A suction cup for glass is carried on a round rail. This piece links the clamp on the rail to the cup's mounting disc. Distances are from the rail's axis, toward the glass.

- The clamp's end face is at 52 mm and is 76 mm long along the rail. The slit by which the clamp closes, 3 mm wide, runs along this face and starts 7 mm to one side of the line from the rail's axis to the disc's middle. It must stay open.
- The mounting disc is 90 mm across, with its back at 108 mm.
- Two screws with 16 mm heads sit on that back, 28 mm to either side of the middle, square to the rail. They need a straight key from behind.
- The glass is at 161 mm. With half the cups out of action, each of the rest carries 650 N along the glass, in any direction, because the frame turns.
- Outdoors; 300 a year.

The space is 56 mm long, and the screws leave only its middle free, so one upright plate is the natural link. It stands along the rail, as long as the clamp: 76 mm.

The glass pulls 109 mm away from the clamp's end, which makes 650 x 0.109 = 71 Nm. Along the rail the plate is deep, and that is only 9 MPa. Once the frame has turned by a quarter, the same load bends the plate across its thickness. With 8 mm the section modulus is 811 mm³ and the stress 87 MPa, so this direction sets the thickness. S355 keeps a factor of four for shocks.

An 8 mm web leaves 16 mm between its face and each screw head, enough for the key. I cut it by laser as a plain rectangle, with an 18 mm hole in it, and weld both ends. The slit leaves only 3 mm beside the web for a seam, so at the clamp I first grind a bevel on both faces of the web, then weld right through and keep the slit clear. There is nothing to bend, so clamp and disc stay parallel.

The part in build123d (millimetres):

```python
"""Cup web: x = 0 is the clamp's end face, 52 mm from the rail's axis; x points toward the glass and y runs along the rail."""

from functools import cache
from math import dist, hypot
from build123d import *

SEAT_PLATE_T = 15
YOKE_X = 235
ROTATOR_H = 65
HUB_X = YOKE_X + SEAT_PLATE_T + ROTATOR_H
FRAME_TUBE = 60
FRAME_X = HUB_X + SEAT_PLATE_T + FRAME_TUBE / 2
SLIDER = 70
SLEEVE_D = 60
RAIL_Y = 386
SLEEVE_L = 76  # the clamp's length along the rail
WEB_T = 8
EAR_L = 52
RAIL_X = FRAME_X + SLIDER / 2 + SLEEVE_D / 2
PAD_H = 14
CUP_HUB_H = 23
CUSHION_T = 8
CUP_FOOT_T = 8
CUP_STACK = PAD_H + CUP_HUB_H + CUSHION_T + CUP_FOOT_T
GLASS_X = 545
GLASS_R = 1670
CUP_REACH = hypot(RAIL_Y, GLASS_X + GLASS_R - RAIL_X) - GLASS_R
CUP_WEB = CUP_REACH - CUP_STACK - EAR_L


def outline(*corners, on=Plane.XY):
    """A sketch through corners (x, y) or (x, y, radius)."""
    with BuildSketch() as sketch:
        points = [c[:2] for c in corners]
        area = sum(a[0] * b[1] - b[0] * a[1] for a, b in zip(points, points[1:] + points[:1]))
        Polygon(*points[::1 if area > 0 else -1], align=None)
        for r in sorted({c[2] for c in corners if len(c) == 3}):
            fillet([v for v in sketch.vertices() if any(c[2:] == (r,) and dist(c[:2], (v.X, v.Y)) < 1e-4 for c in corners)], r)
    return on * sketch.sketch


def oblong(x0, x1, y0, y1, r=0):
    return outline(*[(x, y, r) if r else (x, y) for x, y in ((x0, y0), (x1, y0), (x1, y1), (x0, y1))])


def holes(d, *spots):
    """Holes right through, along z."""
    with Locations(*spots):
        Cylinder(d / 2, 4000, mode=Mode.SUBTRACT)


@cache
def make_cup_web(length):
    with BuildPart() as part:
        extrude(oblong(0, length, -SLEEVE_L / 2, SLEEVE_L / 2), WEB_T)
        holes(18, (length - 26, 0))
    return part.part


result = make_cup_web(CUP_WEB)
```
